Inside the bellows of a vacuum capacitor we need a fixed tube that steadies the folds and takes heat from them, up to 30 W, into the lid. It sits in air.

Distances run down from the lid's inner face, which the tube butts against. The copper lid has a spigot there, 48.96 mm across and 4 mm long. The bellows has a 55.0 mm bore; its plain top cuff is 2.5 mm long and must seal on the tube. The folds below move up and down and mustn't catch.

A moving copper sleeve, 48.4 mm outside, slides up inside the tube without touching; it can wander 0.15 mm sideways. The plate under it comes up to 40.6 mm from the lid.

Joints are brazed at 800 to 860 °C. Plan for 2,000 a year.

Two gaps and one seat give this tube its section. Below the seat it is 54.2 mm outside, 0.4 mm from the folds: close enough to steady them and take their heat across the air. At the top a land 54.92 mm across and 2.5 mm long fills the bellows cuff, with 0.04 mm a side for filler. A short cone joins the two diameters.

The 49 mm bore fits the lid's spigot and leaves 0.3 mm round the moving sleeve. The wall comes to 2.6 mm. In OFHC copper, 30 W spread along the length warms the far end by only about 4 K: 30 × 0.040 / (2 × 390 × 0.000421).

At 40.1 mm long it stops 0.5 mm above the plate at the top of the stroke. The lower edges are rounded to 1 mm, so neither folds nor sleeve can catch. It is turned.

CAD program (OpenSCAD, mm):

```openscad
// Support tube. Its top land takes the bellows' upper cuff; below that it steadies the folds and takes their heat.
// z = 0 is its free lower end; the top, at TUBE_H, butts against the lid's inner face.

$fn = 180;

BREAK = 0.3;  // chamfer on the bore's upper rim
CERAMIC_H = 34.5;
FIXED_H = 15.5;
FLOOR_T = 3.5;
WALL_H = 30.5;
LID_H = 7;
LID_ROOF_T = 2.5;
RING_H = 19.9;
SEAT_H = 1.5;
END_GAP = 1.5;
STROKE = 16;
PLATE_RIM_T = 2.5;
BELLOWS_BORE = 55;
CUFF_H = 2.5;
CUFF_PLAY = 0.08;
TUBE_D = 54.2;
TUBE_BORE = 49;
TUBE_EDGE_R = 1;
END_ROOM = 0.5;  // left between plunger and envelope at the upper stop
CUFF_SEAT_D = BELLOWS_BORE - CUFF_PLAY;
WALL_Z = FIXED_H + CERAMIC_H;
LID_Z = WALL_Z + WALL_H;
TOP_Z = LID_Z + LID_H;
ROOF_Z = TOP_Z - LID_ROOF_T;
MOVING_Z = FLOOR_T + END_GAP;
PLATE_Z = MOVING_Z + RING_H - SEAT_H;
BELLOWS_Z = PLATE_Z + PLATE_RIM_T;
COOLER_Z = BELLOWS_Z + CUFF_H;
TUBE_Z = COOLER_Z + STROKE + END_ROOM;
TUBE_H = ROOF_Z - TUBE_Z;

land_z = TUBE_H - CUFF_H;
rise = (CUFF_SEAT_D - TUBE_D) / 2;

// Points of a quarter circle about c, counterclockwise from angle a.
function quarter(c, r, a, steps = 16) =
    [for (i = [0:steps]) c + r * [cos(a + 90 * i / steps), sin(a + 90 * i / steps)]];

module tube() {
    rotate_extrude()
        polygon(concat(
            // rounded lower rims, bore then outside
            quarter([TUBE_BORE / 2 + TUBE_EDGE_R, TUBE_EDGE_R], TUBE_EDGE_R, 180),
            quarter([TUBE_D / 2 - TUBE_EDGE_R, TUBE_EDGE_R], TUBE_EDGE_R, 270),
            [
                // cone up to the cuff's land
                [TUBE_D / 2, land_z - rise],
                [CUFF_SEAT_D / 2, land_z],
                [CUFF_SEAT_D / 2, TUBE_H],
                // chamfered upper rim of the bore
                [TUBE_BORE / 2 + BREAK, TUBE_H],
                [TUBE_BORE / 2, TUBE_H - BREAK]
            ]
        ));
}

tube();
```
